- Job: the lower half of the sandwich that grips the four arms of a 12.9 kg quadcopter. Datum: craft centre, x forward, y left.
- Four flat arm roots, 20 mm wide, lie on its top face at 45, 135, 225 and 315 degrees.
- M3 x 18 bolts pass up through it at radii of 45 and 68 mm in each arm. Above it they need 14.5 mm for arm, upper plate and nut.
- Further M3 screws pass at (±15.25, ±15.25) and (±62, ±56.5).
- Each rotor lifts 65 N at 330 mm radius. The arm's inner end then presses down with about 240 N, 22 mm from the centre.
- The user slings a load from straps round its two long sides: 150 N in all at full thrust.
- Mass counts. Outdoor use, dry.
- 1,200 a year.

The arms load this plate only along two diagonals, and the straps only along the sides. So I make a cross with a rail along each side and leave the rest open. It is routed from 3 mm 6061-T6 sheet and anodised. With 14.5 mm above it, 3 mm lets an 18 mm bolt fill its nut with 0.5 mm to spare.

The cross's legs are 20.5 mm wide near the centre, enough to back a 20 mm arm root, and widen outward round the bolts. The arm's 240 N comes down beside a screw at 21.6 mm radius, so it hardly bends the plate.

The rails are 6.5 mm wide over a free length of 83 mm. Half the slung load at mid-span gives 75 x 83 / 8 = 778 N mm on 9.75 mm³, or 80 MPa against a yield of 275.

All sixteen screw holes are 3.2 mm, with a 0.3 mm lead-in on the underside, where the bolts enter.

CAD program (CadQuery, mm):

```python
"""Clamp plate. A cross under the four arms, with a rail along each side."""

import math
import cadquery as cq

PLATE_T = 3
M3_CLEAR = 3.2
LEAD_IN = 0.3  # at the mouth of each bolt hole
DECK_X = 68
DECK_Y = 62.5
OUTER_POST = (62, 56.5)
LOWER_WINDOW_Y = (36, 56)
CENTRE_HOLE_D, CLAMP_WAIST = 12, (18.5, 4)
CLAMP_WINDOW = [(0, 14.5), *((x, LOWER_WINDOW_Y[1]) for x in (41.5, -41.5))]
ARM_BOLT_R = (45, 68)
STACK = 30.5  # M3 flight stack pattern
CORNERS = [("front right", -45, 1, 57, 4), ("front left", 45, -1, -31, 5), ("rear left", 135, 1, -47, 7), ("rear right", -135, -1, 49, 8)]


def polar(r, degrees):
    return r * math.cos(math.radians(degrees)), r * math.sin(math.radians(degrees))


def both_sides(x, y):
    return [(x, -y), (x, y)]


def four(x, y):
    return both_sides(x, y) + both_sides(-x, y)


def flipped(corners, sx=1, sy=1):
    return [(sx * x, sy * y) for x, y in corners]


def symmetric(half):
    """The whole of an outline whose left half is given."""
    return half + flipped(half, sy=-1)[::-1]


ARM_BOLTS = [polar(r, corner[1]) for corner in CORNERS for r in ARM_BOLT_R]
STACK_BOLTS = four(STACK / 2, STACK / 2)

end = [CLAMP_WAIST, (DECK_X + 3, 50), (DECK_X, DECK_Y)]
plate = (
    cq.Workplane("XY")
    .polyline(symmetric(end + flipped(end, sx=-1)[::-1]))
    .close()
    .extrude(PLATE_T)
    .edges("|Z exc (<Y or >Y)")
    .fillet(8)
    .edges("|Z and (<Y or >Y)")
    .fillet(6)
)

window = (
    cq.Workplane("XY")
    .polyline(CLAMP_WINDOW)
    .close()
    .extrude(PLATE_T)
    .edges("|Z and <Y")
    .fillet(8)
    .edges("|Z and >Y")
    .fillet(2.5)
)
centre_hole = cq.Workplane("XY").circle(CENTRE_HOLE_D / 2).extrude(PLATE_T)
plate = plate.cut(window).cut(window.mirror("XZ")).cut(centre_hole)

plate = (
    plate.faces("<Z")
    .workplane(origin=(0, 0, 0))
    .pushPoints(ARM_BOLTS + STACK_BOLTS + four(*OUTER_POST))
    .cskHole(M3_CLEAR, M3_CLEAR + 2 * LEAD_IN, 90)
)

result = plate
```
